- Connects a heavy wire's ring lug to a fuse board in a UPS. The worst case is the battery feed at its cut-off voltage: 40 A.
- Datum: the board's top face, at the terminal's middle.
- Board: 1.6 mm thick, with four plated holes of 2.5 mm at x = ±8.1, y = ±3.75.
- Lug: 1.6 mm thick, for an M4 screw on the terminal's axis. The screw is 8 mm long under its head, with a 1 mm conical washer, and is driven from above at about 1.5 N m.
- Room: a fuse clip begins 11.5 mm away along x, and the board ends 11.5 mm away on the other side. The next terminal may stand only 13 mm away along y, on the same pole.
- Air inside the case is a little above 40 °C.
- Ten go into each of 4,000 units a year, so 40,000.

A bridge of 1.2 mm brass puts the screw's thread above the board, with no nut to hold from below. At 40,000 a year it is blanked and folded from strip on a multi-slide, then tinned so that it solders well.

The sheet alone would give the M4 screw less than two turns. A collar drawn down 1.1 mm brings the thread to 2.3 mm, or 3.3 turns.

The bridge is 8 mm high. Under lug and washer the screw reaches 5.4 mm below its top, so the tip stays 2.6 mm clear of the board.

Four legs, each 2 × 1.2 mm, share the current: 40 / 9.6 mm² = 4.2 A/mm². Standing at the corners of 16.2 × 7.5 mm, they also take the tightening torque: 1.5 N m / (4 × 8.9 mm) = 42 N each.

A width of 12 mm fits the 13 mm pitch. The legs pass 1.5 mm through the board for soldering.

CAD program (build123d, mm):

```python
"""Screw terminal. A bridge on four solder legs, with a tapped collar for a ring lug's screw."""

from itertools import pairwise
from build123d import *

RIGHT = (1, 0, 0)
UP = (0, 0, 1)
BOTH = (-1, 1)
HANGING = (Align.CENTER, Align.CENTER, Align.MAX)
COLLAR_H = 1.1
T = 1.2
BOARD_T = 1.6
LEAD_TRIM = 1.5
TAB_LEGS = 7.5
POST = (17.4, 12, 8)


def at(x, y, z, way=UP):
    """A place whose z axis points that way, with its y axis upright where it can be."""
    across = Vector(UP).cross(Vector(way)) if way[2] == 0 else Vector(RIGHT)
    return Plane((x, y, z), x_dir=across, z_dir=way).location


def corners(w, h):
    return [(u * w / 2, v * h / 2) for u in BOTH for v in BOTH]


def on(bases, spots=((0, 0),), z=0, way=UP):
    """The places of the spots, at height z, on each of the bases."""
    return [base * at(u, v, z, way) for base in bases for u, v in spots]


def bent(plane, line, t=T, radius=None):
    """The section of a bent sheet: one face follows the line, and the metal lies to its left. The bends have one inner radius, or each its own."""
    radii = radius if isinstance(radius, list) else [radius or t] * len(line)
    near = [Vector(p) for p in line]
    ways = [(b - a).normalized() for a, b in pairwise(near)]
    lefts = [Vector(-way.Y, way.X) for way in ways]
    far = [p + (a + b) * (t / (1 + a.dot(b))) for p, a, b in zip(near, lefts[:1] + lefts, lefts + lefts[-1:])]
    with BuildSketch(plane) as section:
        Polygon(*near, *far[::-1], align=None)
        for p, q, a, b, r in zip(near[1:], far[1:], ways, ways[1:], radii):
            outer, inner = (p, q) if a.cross(b).Z > 0 else (q, p)
            fillet(section.vertices().sort_by_distance(inner)[0], r)
            fillet(section.vertices().sort_by_distance(outer)[0], r + t)
    return section.sketch


def panel(plane, w, h, r=0, spots=((0, 0),)):
    """Rectangles about the spots, with rounded corners if r is given."""
    with BuildSketch(plane) as sketch:
        with Locations(*spots):
            RectangleRounded(w, h, r) if r else Rectangle(w, h)
    return sketch.sketch


def tapped_collars(places, under, d=3):
    """Drawn and tapped collars on the far face of a sheet, which lies so far under the places."""
    with Locations(*on(places, z=-under)):
        Cylinder((d + T) / 2, COLLAR_H, align=HANGING)
        Hole(d / 2, 2)


(span, w, h), leg, tip = POST, 2, -BOARD_T - LEAD_TRIM
x = span / 2 - T
with BuildPart() as post:
    extrude(bent(Plane.XZ, [(-x, 0), (-x, h - T), (x, h - T), (x, 0)]), w / 2, both=True)
    extrude(panel(Plane.XY, T, leg, spots=corners(span - T, TAB_LEGS)), tip)
    tapped_collars([at(0, 0, h)], T, 4)

result = post.part
```
